- This lid closes an electronics box on a wall-climbing robot against ash, and carries three status lamps.
- Datum: centre of the box's mouth, 204 mm (x) by 362 mm (y).
- Box: its two end walls turn in by 16 mm and hold M3 nuts at x ±40, y ±170.5. The long walls have bare 1.5 mm edges.
- Seal: a 3 mm foam frame, held at 2 mm by spacers at the nuts.
- Lamps: M12, at x −60, −33.5 and −7, y −136; heads 14 mm across, ring nuts behind.
- Plugs stand up to 46 mm out of the wall at x −102, between y −80 and 138, and need cover from above.
- Room above the box: 30 mm.
- Two upright plates of the robot's frame rise past the lid on the plug side. One reaches to x −147, between y −43 and −33, the other to x −106, between y −183 and −173. The lid must clear both.
- 40 a year.

The long walls offer nothing to screw to, so the lid itself must press the foam there. A bent sheet would bow between the end screws. I take 6 mm plate, cut the outline by laser and hollow it from below on the mill to a 2.5 mm skin. The rim stays full height, at least 6 mm wide along the sides and 16 mm at the ends. The main hollow saves 192 × 330 × 3.5 mm³, about 0.6 kg.

On the plug side the plate runs on as an eave of 42 mm, hollowed too, which ends at x −144 and y −169 and so clears the frame's plates by 3 and 4 mm. It covers all but the last 4 mm of the longest plugs. To cover them whole it must grow to 46 mm, with a notch 4 mm deep from y −46 to −30 for the plate that reaches to x −147. The lamps sit in a shared recess 1 mm deep, with 12.4 mm holes. Four countersunk M3 holes keep the top flat.

Whether the foam seals midway along the 362 mm sides has to be tested.

The part in build123d (millimetres):

```python
"""Right lid. Its eave keeps ash off the plugs on the box's wall at x = -102.
z = 0 is the lid's underside, 2 mm above the box's mouth."""

from collections import namedtuple
from build123d import *

CLEARANCE = {2: 2.4, 2.5: 2.9, 3: 3.4, 4: 4.5, 5: 5.5, 6: 6.6, 8: 9}
HEAD = {2: 3.8, 2.5: 4.5, 3: 5.5, 4: 7, 5: 8.5, 6: 10}
SUNK_HEAD = 2.24  # ISO 10642, in diameters
DOWN = (0, 0, -1)
CORNERS = [(sx, sy) for sx in (1, -1) for sy in (1, -1)]
BOX = (204, 362, 88)
BOX_LIP = 16
LID_T, LID_SKIN, LID_SCREW, LID_EAVE = 6, 2.5, (40, 170.5), (42, 350)
LID_OPENING = (BOX[0] - 12, BOX[1] - 2 * BOX_LIP)
LAMP_AT, LAMP_RECESS = [(-60 + 26.5 * k, -136) for k in range(3)], (78, 22, 1)
SOCKET_AT, SOCKET_RECESS = [(5 + 30 * k, 139) for k in range(3)], (96, 40, 3)
Drill = namedtuple("Drill", "at along d depth tap tap_depth sink seat seat_depth ream pitch", defaults=(0, 0, 0, 0, 0, False, 0))


def plain(points, d, depth, along=DOWN, ream=False):
    return [Drill(p, along, d, depth, ream=ream) for p in points]


def clear(points, m, depth, along=DOWN, sunk=False, seat=0):
    """Clearance holes: plain, countersunk, or counterbored to the depth of seat."""
    return [Drill(p, along, CLEARANCE[m], depth, sink=round(SUNK_HEAD * m, 2) * sunk, seat=seat and HEAD[m] + 0.5, seat_depth=seat) for p in points]


def drill(holes):
    """Cuts the holes in the part that is being built."""
    cutters = []
    for h in holes:
        plane = Plane(h.at, z_dir=h.along)
        cutters.append(Solid.make_cylinder(h.d / 2, h.depth, plane))
        if h.tap:
            cutters.append(Solid.make_cylinder(h.tap / 2, h.tap_depth, plane))
        if h.seat:
            cutters.append(Solid.make_cylinder(h.seat / 2, h.seat_depth, plane))
        if h.sink:
            tip = max(1, h.sink / 2 - h.depth)
            cutters.append(Solid.make_cone(h.sink / 2, tip, h.sink / 2 - tip, plane))
    add(cutters, mode=Mode.SUBTRACT)


def block(size, z0=0, radius=0, at=(0, 0), mode=Mode.ADD):
    """A block that stands on z0, with round upright edges, in the part that is being built."""
    with BuildSketch(Plane.XY.offset(z0)) as outline:
        with Locations(at):
            RectangleRounded(size[0], size[1], radius) if radius else Rectangle(size[0], size[1])
    extrude(outline.sketch, size[2], mode=mode)


def grid(x, y, z, at=(0, 0)):
    """The four corners of a rectangle."""
    return [(at[0] + sx * x, at[1] + sy * y, z) for sx, sy in CORNERS]


def lid_screws(z):
    return grid(*LID_SCREW, z)


def lid_holes(side):
    fittings = plain([(*p, LID_T - LAMP_RECESS[2]) for p in LAMP_AT], 12.4, LID_SKIN) if side > 0 else plain([(*p, LID_T - SOCKET_RECESS[2]) for p in SOCKET_AT], 12.4, LID_T - SOCKET_RECESS[2])
    return clear(lid_screws(LID_T), 3, LID_T, sunk=True) + fittings


side = 1

eave_x, eave_y = -side * (BOX[0] + LID_EAVE[0]) / 2, (BOX[1] - LID_EAVE[1]) / 2
with BuildPart() as part:
    block((BOX[0], BOX[1], LID_T), radius=2)
    block((LID_EAVE[0] + 14, LID_EAVE[1], LID_T), 0, 5, (eave_x + 7 * side, eave_y))
    block((LID_EAVE[0] - 6, LID_EAVE[1] - 8, LID_T - LID_SKIN), 0, 10, (eave_x + side, eave_y), Mode.SUBTRACT)
    if side > 0:
        block((*LID_OPENING, LID_T - LID_SKIN), 0, 10, mode=Mode.SUBTRACT)
        block(LAMP_RECESS, LID_T - LAMP_RECESS[2], 10, LAMP_AT[1], Mode.SUBTRACT)
    else:
        block((LID_OPENING[0], LID_OPENING[1] - 52, LID_T - LID_SKIN), 0, 10, (0, -26), Mode.SUBTRACT)
        block(SOCKET_RECESS, LID_T - SOCKET_RECESS[2], 14, SOCKET_AT[1], Mode.SUBTRACT)
    drill(lid_holes(side))

result = part.part
```
